A motor's plastic rear cover must keep out dust and water jets (IP65) where it meets the metal bracket. Sizes are from the motor's axis.

- Hard stops hold the two faces 0.8 mm apart. They are 5.4 mm in diameter, at (15.6, 26.2) mm and every 90 degrees.
- The bracket has a round deck, 50.7 mm in diameter, which stands up through the joint.
- It also has bolt recesses of 3.3 mm radius round (26.2, 15.6) mm and every 90 degrees, open to the outside.
- The cover's outline is a cross, 59.3 mm over its flats, with arms 37.9 mm wide, outer corners of 2.5 mm radius and inner corners of 5.75 mm radius. In the middle of each flat its rim begins 27.65 mm from the axis.
- Nothing may show outside the cover.
- The screws clamp through plastic bosses, so the closing force should be low.
- Oil mist, and a bracket near 90 °C.
- 60,000 a year.

A flat joint with a fixed gap suits a flat gasket. I cut it from 1 mm sheet on a steel-rule die, so the 0.8 mm gap squeezes it by a fifth. NBR withstands oil, and a soft grade, 40 Shore A, keeps the load on the cover low.

The hole is 50.9 mm, so the deck centres the gasket with 0.1 mm all round. The outside follows the cover's cross but is cut 0.3 mm inside it, to remain hidden. Along the thin rims that is enough, since the squeeze pushes the edge out by only about 0.2 mm. In the cross's four inner corners it is not: the pressed band would be 3.4 mm wide there, and the deck stops it after 0.1 mm, so its outer edge would move out by (3.4 × 0.2 − 0.1 × 0.8) / 0.8 = 0.75 mm and show about 0.45 mm outside the cover. In these corners the edge therefore runs 1 mm inside the cover. The band is then 2.7 mm wide in the middle of the corner and moves out by about 0.6 mm.

At each stop the corner is cut away with a 3.2 mm radius, 0.5 mm clear of the stop. The stop therefore comes down over metal, and the screw lies outside the seal. That leaves 1.8 mm of rubber at its narrowest. The squeeze moves the edge out here too, by (1.8 × 0.2 − 0.1 × 0.8) / 0.8 = 0.35 mm, which the 0.5 mm takes up. With only 0.2 mm of room the rubber would be 2.1 mm wide and move out by 0.43 mm, so it would meet the stop just before that is down and could be nipped under it. The band pressed on both faces is about 1.7 mm wide beside the bolt recesses and along the cover's thin rims.

With notches at the stops alone, a gasket turned over would still fit the deck, but its notches would lie over the bolt recesses and all four stops would land on rubber. The same notch is therefore cut round (26.2, 15.6) mm and every 90 degrees too, so that either side can go up. Its 3.2 mm radius stays within the 3.3 mm recess, so the pressed band loses nothing.

The part in build123d (millimetres):

```python
"""Cover gasket."""

import math
from build123d import *

SIDE = 60
LOBE, CHANNEL_R = 19.3, 5.4
COVER_R = 2.5
COVER_INSET = 0.35
LOBE_HOLE = (26.2, 15.6)
GASKET_T = 1
DECK_D = 50.7
STOP_D = 5.4


def polar(radius, angle):
    return radius * math.cos(math.radians(angle)), radius * math.sin(math.radians(angle))


def turned(point, angle):
    """The point (x, y, ...) turned about the axis."""
    c, s = polar(1, angle)
    return point[0] * c - point[1] * s, point[0] * s + point[1] * c, *point[2:]


def level(z):
    return Plane.XY.offset(z)


QUARTERS = (0, 90, 180, 270)


def body_outline(z, corner, inset=0):
    """The motor's cross-shaped outline, drawn in by the inset all round."""
    with BuildSketch(level(z)) as sketch:
        Rectangle(SIDE - 2 * inset, 2 * (LOBE - inset))
        Rectangle(2 * (LOBE - inset), SIDE - 2 * inset)
        fillet([v for v in sketch.vertices() if max(abs(v.X), abs(v.Y)) > LOBE + 1], corner)
        fillet([v for v in sketch.vertices() if abs(abs(v.X) - abs(v.Y)) < 0.01], CHANNEL_R + inset)
    return sketch.sketch


def circles(plane, places, diameter):
    with BuildSketch(plane) as sketch:
        with Locations(*places):
            Circle(diameter / 2)
    return sketch.sketch


def corner_notches(z, corner, radius):
    """Four notches that open the corner of every second lobe, from this inner corner outward."""
    with BuildSketch(level(z)) as sketch:
        for angle in QUARTERS:
            with Locations(turned((corner[0] + 6, corner[1] + 6), angle)):
                RectangleRounded(12, 12, radius)
    return sketch.sketch


GASKET_INSET, GASKET_BORE, STOP_ROOM = COVER_INSET + 0.3, DECK_D + 0.2, STOP_D / 2 + 0.5
CORNER_R = CHANNEL_R + COVER_INSET + 1  # 1 mm inside the cover's inner corners, where the squeeze moves the edge furthest
CHANNELS = [turned((LOBE + CHANNEL_R, LOBE + CHANNEL_R), a) for a in QUARTERS]


def cover_gasket_outline():
    with BuildSketch() as sketch:
        add(body_outline(0, COVER_R, GASKET_INSET))
        add(circles(level(0), CHANNELS, 2 * CORNER_R), mode=Mode.SUBTRACT)
        for hole in (LOBE_HOLE[::-1], LOBE_HOLE):  # at the stops, and at the bolt recesses so that either side can go up
            add(corner_notches(0, [c - STOP_ROOM for c in hole], STOP_ROOM), mode=Mode.SUBTRACT)
    return sketch.sketch


with BuildPart() as gasket:
    extrude(cover_gasket_outline(), amount=GASKET_T)
    extrude(circles(level(0), [(0, 0)], GASKET_BORE), amount=GASKET_T, mode=Mode.SUBTRACT)

result = gasket.part
```
